In a spring-applied holding brake this moving plate is pushed by eight springs of 179 N, on an 86 mm circle, against a lined disc (120 × 98 mm), and is pulled back 0.2 mm when new, 0.33 mm when worn, by a ring magnet behind it. The magnet is 140 mm across with a flat 64 mm above the axis for its leads, and its coil groove runs from 101 to 122 mm diameter. Three 8 mm posts on a 131 mm circle, the first at 60°, guide the plate and take 30 N m from it; four M5 screws with 8.5 mm heads must pass through on an 88 mm circle, from 0°, and a 72 mm hub turns inside. Build rate: 4,000 a year.

The plate closes the magnet's circuit, so it is mild steel, laser-cut and ground flat on both faces: with a gap of 0.2, any bow would cost pull.

Thickness follows from flux. At the groove's inner edge the plate offers 2π × 50.5 × 7.7 = 2,440 mm², about the inner pole's area once pockets and slots are taken off. A thinner plate would choke the pull.

The bore is 74, which clears the hub by 1 a side. Four slots 9.5 wide, open to the bore, let the fixing screws through. Three slots 8.3 wide, open to the rim, slide on the posts with 0.3 of play. Each post takes 30 / 0.0655 / 3 = 153 N, which the slot's 7.7 mm flank carries easily. The rim has the magnet's flat at 64.

The part in FreeCAD (millimetres):

```python
"""Armature."""

import FreeCAD as App
import Part
from FreeCAD import Vector

BRAKE_D = 140
BRAKE_FLAT = 64
BRAKE_SCREW_CIRCLE = 88
BRAKE_SCREW_ANGLE = 0
BRAKE_SINK_D = 9.5
GUIDE_CIRCLE = 131
GUIDE_ANGLE = 60
GUIDE_D = 8
ARMATURE_T = 7.7
PLATE_BORE = 74

Z = Vector(0, 0, 1)
thickness = ARMATURE_T


def radial_slot(r, length, width, angle):
    """Slot along the radius, with its end centres at r and r + length."""
    w = width / 2
    a, b = Vector(r, -w, 0), Vector(r + length, -w, 0)
    c, d = Vector(r + length, w, 0), Vector(r, w, 0)
    wire = Part.Wire([
        Part.LineSegment(a, b).toShape(),
        Part.Arc(b, Vector(r + length + w, 0, 0), c).toShape(),
        Part.LineSegment(c, d).toShape(),
        Part.Arc(d, Vector(r - w, 0, 0), a).toShape(),
    ])
    slot = Part.Face(wire).extrude(Z * thickness)
    return slot.rotated(Vector(0, 0, 0), Z, angle)


plate = Part.makeCylinder(BRAKE_D / 2, thickness)
plate.rotate(Vector(0, 0, 0), Z, GUIDE_ANGLE)  # the seam falls in a guide slot

plate = plate.cut(Part.makeBox(BRAKE_D, BRAKE_D, thickness, Vector(-BRAKE_D / 2, BRAKE_FLAT, 0)))
plate = plate.cut(Part.makeCylinder(PLATE_BORE / 2, thickness))

for k in range(4):  # the screws that fix the finished brake pass here
    plate = plate.cut(radial_slot(BRAKE_SCREW_CIRCLE / 2 - 10, 10, BRAKE_SINK_D, BRAKE_SCREW_ANGLE + k * 90))

for k in range(3):
    plate = plate.cut(radial_slot(GUIDE_CIRCLE / 2, 10, GUIDE_D + 0.3, GUIDE_ANGLE + k * 120))

result = plate.removeSplitter()
Part.show(result)
```
